- Light guide that forms one glowing eye in the face of a hospital robot.
- Datum: the eye's centre, on the face's outer surface; depth inward.
- Face panel and the carrier behind it: together 6.1 mm deep, curved at R299 about an upright axis. Both have a matching curved slot, 6.4 mm wide on a 48 mm mean diameter, open over about 73°.
- The gap points down and inward, so in mirrored directions on the left and right eye.
- Behind: a flat board, front face 12.5 mm deep, with 30 white LEDs along the ring.
- The light should look even, without separate dots.
- Wiped with disinfectant; no load.
- 300 a year, both eyes together.

Even light needs a diffuser and some distance. Opal acrylic scatters the light. The LEDs stand about 4 mm apart along the ring, and with 6 mm between the board and the ring's rear face their cones overlap before they enter.

At 6 mm thick the ring fills the depth of panel and carrier, and is glued by its edges into the carrier. It is 54 mm outside and 42 inside, so it is 6 mm wide with 0.2 mm of play on each side. The ends are rounded like the slot's.

The piece stays flat although the face is curved. Its front lies 0.4 mm below the surface at the eye's centre, and stands about 0.8 mm proud at the sides, which still wipes clean. A flat ring can be laser cut with no bending. The laser leaves stress in the edges, and alcohol in a disinfectant would craze them, so the cut rings must be annealed at 80 °C for two hours and cooled slowly before they are glued. It is symmetrical about its gap, so the same piece, turned, makes both eyes.

The model, in OpenSCAD:

```openscad
// Eye ring. Its rear face is at z = 0, 6.4 mm deep in the face; z points outward.

$fn = 96;

EYE_OD = 54;
EYE_ID = 42;
EYE_GAP = 76;
EYE_T = 6;

// Steps first to last of an arc that is divided into n steps.
function arc(centre, r, from, to, n, first, last) = [
    for (i = [first:last])
        let (a = from + (to - from) * i / n)
            centre + r * [cos(a), sin(a)]
];

// Three quarters of a ring, open toward +x.
module eye_outline() {
    r = (EYE_OD + EYE_ID) / 4;
    end_r = (EYE_OD - EYE_ID) / 4;
    start = EYE_GAP / 2 + 6;
    end = 360 - start;
    n = $fn;
    m = $fn / 2;

    polygon(concat(
        arc([0, 0], r + end_r, start, end, n, 0, n),
        // rounded lower end
        arc(r * [cos(end), sin(end)], end_r, end, end + 180, m, 1, m - 1),
        arc([0, 0], r - end_r, end, start, n, 0, n),
        // rounded upper end
        arc(r * [cos(start), sin(start)], end_r, start + 180, start + 360, m, 1, m - 1)
    ));
}

linear_extrude(EYE_T)
    eye_outline();
```
